- This part hangs under a cart, joins the two ends of its drive belt and carries the cart's two end buffers.
- Datum: underside of the cart plate, at the part's middle; x along the travel, z up.
- Cart plate: 104 long, 6 thick, held by one 4 mm screw at x = 0.
- Belt: its back lies on the part's front face. Two metal jaws, 20 long and 15 high, clamp it, centred on x = ±77, with M3 screws at x = ±73 and ±81, z = -13.5.
- Buffers: 15 across and 15 long, on a common M4 rod at z = -29. Their outer faces stand at x = ±30.
- Room: the track's base is at z = -39.5. At the ends of travel, blocks reach z = -20.5 beyond x = ±22.
- Loads: 25 N along the belt in use; in a crash, 420 N on a buffer and up to 170 N along the belt.
- One a year; it moves with the cart, so keep it light.

A light bar with a lug is enough here: walnut, sawn to 15 x 38.5 mm and routed to its profile. The bar is 176 mm long, to back both jaws fully, and 18 mm deep, which leaves 2.5 mm over the blocks at the ends of travel.

Two shoulders rise 2 mm beside the cart plate with 0.2 mm of play. They carry the push, so the single screw only holds the part up.

The lug is 30 mm long, which puts the buffers' faces where they belong. The crash acts 11 mm below its root: 420 x 11 / (15 x 30² / 6) = 2.1 MPa. That pulls across the grain, where walnut splits at roughly 5 MPa, so the lug should not be made shorter. It ends 3 mm above the base. The rod passes through a 4.5 mm hole, and the jaws' screws through 3.4 mm holes.

The part in build123d (millimetres):

```python
"""Belt extension."""

from build123d import *

CLEAR = {3: 3.4, 4: 4.5, 5: 5.5}
PILOT = {2.9: 2, 3.5: 2.5, 4: 2.8}
CART_L = 104
EXTENSION_L, EXTENSION_W, EXTENSION_H = 176, 15, 18
SHOULDER_H, SHOULDER_PLAY, EXTENSION_PILOT_DEPTH = 2, 0.2, 20  # the cart plate lies between two shoulders
JAW_X = 77
JAW_SCREW_XS = (-4, 4)
JAW_SCREW_Z = 4.5
LUG_L = 30
LUG_H = 36.5
BUFFER_Z = -29
LOW = (Align.CENTER, Align.CENTER, Align.MIN)
HIGH = (Align.CENTER, Align.CENTER, Align.MAX)
RIGHT = (1, 0, 0)
BACK = (0, 1, 0)


def facing(at, way):
    """A place on a face that looks along way: holes and screws go in against it."""
    return Plane(origin=at, z_dir=way).location


with BuildPart() as extension:
    with Locations((0, 0, SHOULDER_H)):
        Box(EXTENSION_L, EXTENSION_W, EXTENSION_H + SHOULDER_H, align=HIGH)
    Box(LUG_L, EXTENSION_W, LUG_H, align=HIGH)
    Box(CART_L + SHOULDER_PLAY, EXTENSION_W, SHOULDER_H, align=LOW, mode=Mode.SUBTRACT)
    Hole(PILOT[4] / 2, EXTENSION_PILOT_DEPTH)
    with Locations(facing((LUG_L / 2, 0, BUFFER_Z), RIGHT)):
        Hole(CLEAR[4] / 2)
    with Locations(*[facing((i * JAW_X + x, EXTENSION_W / 2, JAW_SCREW_Z - EXTENSION_H), BACK) for i in (-1, 1) for x in JAW_SCREW_XS]):
        Hole(CLEAR[3] / 2)

result = extension.part
```
